This part keeps hands and clippings off a mower's alternator and carries two controls. Datum, in mm: the crankshaft's axis and the top of the engine's mounting plate, which is 277 wide. The plate takes M6 screws in both sides, 175 and 285 behind the axis and 18 down. The alternator, 112 across and 126 high over its stud, stands 229 behind, and swings up to 24 further back to tighten its belt. The engine's fuel tank reaches out to a 171 radius. On the right side, a connector needs a 36 x 16 opening at (281 back, 135 up) with M4 screws 50 apart, and a throttle needs M5 screws 36 apart at (209, 140). Room ends 329 behind the axis, and 178 out on each side. The alternator needs cooling air. The engine has one cylinder and runs at up to 2800 rpm. Build rate: 1,000 a year.

The alternator needs a roof, two sides and a back; the front can stay open toward the engine for air and leads. I cut that from 1.5 mm S235, bend it four times and weld its two rear corners.

The sides stand 278 mm apart inside and reach 28 mm down the mounting plate for the four M6 screws. The plate's own width, 277 mm, would leave nothing for the coating on both, and the cover wouldn't slip on; the screws draw the sides in. The roof is 170 mm up, which leaves more than 40 mm over the stud for its lead.

The back stands 315 mm behind the axis. With the belt fully tightened the alternator reaches 309 mm, so it clears the sheet by 4.5 mm. Hung from its top bend alone, the back wouldn't keep that gap with the engine running: a free flap of this sheet, 162 mm deep, swings of itself at about 48 Hz, while 2800 rpm is 47 Hz. It could strike the alternator or crack at the bend. So the back fills the 278 mm between the sides, they run on to its outer face, and both corners are welded from behind, clear of the connector's seat. The back's foot has a 10 mm lip bent rearward, which ends at 325 mm. By itself the lipped foot, held at both ends, swings at about 300 Hz, and the sheet above it, held all round, at about 190 Hz; together that makes 1/√(1/300² + 1/190²), about 160 Hz, over three times the engine's speed. The roof's front edge is cut to a 178 mm radius, 7 mm clear of the tank.

Openings for connector and throttle are cut in the right side while it is flat. The cover is powder coated.

CAD program (build123d, mm):

```python
"""Alternator cover. Origin: on its top face, over the crankshaft."""

import math
from build123d import *

SIDES = (1, -1)  # left, right
CLEAR = {3: 3.4, 4: 4.5, 5: 5.5, 6: 6.6, 8: 9, 10: 11, 12: 13}  # clearance holes


def polar(radius, angle, centre=(0, 0)):
    return (centre[0] + radius * math.cos(math.radians(angle)), centre[1] + radius * math.sin(math.radians(angle)))


COVER_T = 1.5
COVER_GAP = 0.5  # on each side of the mounting plate, for the coating on both
GUARD_LIP = 10  # stiffens the back's foot
DECK_TOP = 234
BLADE_Y = 415
RISER_HALF = 138.5
RISER_H = 36
ENGINE_Z = DECK_TOP + RISER_H
GUARD_TOP, GUARD_Y, GUARD_NOTCH_R, GUARD_SCREWS_Y, GUARD_SCREW_Z = 440, (560, 730), 178, (590, 700), DECK_TOP + RISER_H / 2
THROTTLE_AT, THROTTLE_PITCH = (624, 410), 36
DECK_SOCKET_AT = (696, 405)
DECK_SOCKET_PITCH = 50
DECK_PLUG = (36, 16)


def across(x, y, z, way=1, angle=None):
    """A place whose z points along x, or against it; its y points up, or its x at that angle from y toward z."""
    return Plane((x, y, z), (0, way, 0) if angle is None else (0, *polar(1, angle)), (way, 0, 0)).location


def corner(sketch, point):
    return sketch.vertices().sort_by_distance((*point, 0))[0]


def rounded(points, radius):
    """A polygon with round corners: one radius, or one for each corner."""
    radii = radius if isinstance(radius, (list, tuple)) else [radius] * len(points)
    area = sum(a[0] * b[1] - b[0] * a[1] for a, b in zip(points, points[1:] + points[:1]))
    with BuildSketch() as outline:
        Polygon(*(points if area > 0 else points[::-1]), align=None)
        for point, r in zip(points, radii):
            if r:
                fillet(corner(outline, point), r)
    return outline.sketch


def bent(points, t, r):
    """The section of a bent sheet: the points run along one face, the metal lies to their left, r is the inner radius."""
    ways = [(Vector(b) - Vector(a)).normalized() for a, b in zip(points, points[1:])]
    lefts = [Vector(-w.Y, w.X) for w in ways]
    mitres = [lefts[0], *((a + b) / (1 + a.dot(b)) for a, b in zip(lefts, lefts[1:])), lefts[-1]]
    other = [(p[0] + t * m.X, p[1] + t * m.Y) for p, m in zip(points, mitres)]
    near = [r + t if a.cross(b).Z > 0 else r for a, b in zip(ways, ways[1:])]
    return rounded(list(points) + other[::-1], [0, *near, 0, 0, *(2 * r + t - v for v in near[::-1]), 0])


half, bend = RISER_HALF + COVER_GAP + COVER_T, 2 * COVER_T
low, foot = GUARD_SCREW_Z - 10 - GUARD_TOP, ENGINE_Z + 8 - GUARD_TOP  # where the sides end, and the back
front, rear = GUARD_Y[0] - BLADE_Y, GUARD_Y[1] - BLADE_Y
with BuildPart() as cover:
    with BuildSketch(Plane.XZ.offset(bend - rear)):
        add(bent([(half, low), (half, 0), (-half, 0), (-half, low)], COVER_T, COVER_T))
    extrude(amount=rear - front - bend)
    with BuildSketch(Plane.YZ):
        add(bent([(rear + GUARD_LIP, foot), (rear, foot), (rear, 0), (front, 0)], COVER_T, COVER_T))
    extrude(amount=half - bend, both=True)
    with Locations((0, rear, -bend)):  # between its bends the back fills the width between the sides
        Box(2 * (half - COVER_T), COVER_T, -bend - foot - COVER_T, align=(Align.CENTER, Align.MAX, Align.MAX))
    with Locations(*[(s * (half - COVER_T / 2), rear, -bend) for s in SIDES]):  # the sides run on past its edges; the corners are welded from behind
        Box(COVER_T, bend, -bend - low, align=(Align.CENTER, Align.MAX, Align.MAX))
    Cylinder(GUARD_NOTCH_R, 4 * COVER_T, mode=Mode.SUBTRACT)
    with Locations(*[across(0, y - BLADE_Y, GUARD_SCREW_Z - GUARD_TOP) for y in GUARD_SCREWS_Y]):
        Cylinder(CLEAR[6] / 2, 3 * half, mode=Mode.SUBTRACT)
    for at, pitch, d in ((DECK_SOCKET_AT, DECK_SOCKET_PITCH, CLEAR[4]), (THROTTLE_AT, THROTTLE_PITCH, CLEAR[5])):
        with Locations(*[across(-half, at[0] + k * pitch / 2 - BLADE_Y, at[1] - GUARD_TOP) for k in SIDES]):
            Cylinder(d / 2, 4 * COVER_T, mode=Mode.SUBTRACT)
    with BuildSketch(Plane.YZ.offset(-half)):
        with Locations((DECK_SOCKET_AT[0] - BLADE_Y, DECK_SOCKET_AT[1] - GUARD_TOP)):
            RectangleRounded(DECK_PLUG[0] + 1, DECK_PLUG[1] + 1, 3)
    extrude(amount=COVER_T, mode=Mode.SUBTRACT)

result = cover.part
```
